- Job: back up a carrying handle inside the body of an inspection robot (design mass 90 kg), whose wall is only 2 mm aluminium.
- The handle's two legs stand outside the wall, 96 mm apart on a level line. Each has a 10 mm end face and an M5 thread, and is screwed on from inside.
- Datum: the screw line, on the wall's inner face. A steel frame wall stands 1 mm inside the body's, from 11 mm below the line downward. The body's rim is 27 mm above.
- A motor stands 10 mm in from the wall beside one of the screws; a 2.8 mm screw head must fit there too.
- Load: if four people lift unevenly, two handles take it all. That is 440 N upward on a grip 54 mm out from the wall.
- Damp air inside the body.
- 480 a year.

Each leg carries 220 N at 54 mm. If it pivots on the rim of its 10 mm end, its screw pulls 220 × 54 / 5 = 2.4 kN. A bare screw head would put that into a small ring of 2 mm aluminium. A steel strip under both heads spreads it.

The strip is 120 × 20 × 4 mm. Its height comes from the frame: half of 20 mm reaches 10 mm below the screws, which leaves 1 mm to the frame's edge. With 4 mm of plate and 2.8 mm of head, about 3 mm stays free to the motor.

The two 5.5 mm holes stand 96 mm apart, with 12 mm of plate beyond each centre. The corners are rounded to 3 mm. It is a flat blank from S235 sheet, so the laser finishes its shape in one cut; zinc plating keeps off rust.

CAD program (build123d, mm):

```python
"""Handle plate."""

from build123d import *

CLEAR = {3: 3.4, 4: 4.5, 5: 5.5, 6: 6.6}
BACKING_T = 4
HANDLE_SPAN = 96
HANDLE_PLATE = (120, 20)
HIGH = (Align.CENTER, Align.CENTER, Align.MAX)


def level(z):
    return Plane.XY.offset(z)


def block(size, radius):
    with BuildSketch() as section:
        RectangleRounded(*size[:2], radius)
    extrude(section.sketch, size[2])


def holes(plane, points, d, depth):
    """Round holes, from the plane inward."""
    with Locations(plane), Locations(*points):
        Cylinder(d / 2, depth, align=HIGH, mode=Mode.SUBTRACT)


with BuildPart() as plate:
    block((*HANDLE_PLATE, BACKING_T), 3)
    holes(level(BACKING_T), [(-HANDLE_SPAN / 2, 0), (HANDLE_SPAN / 2, 0)], CLEAR[5], BACKING_T)

result = plate.part
```
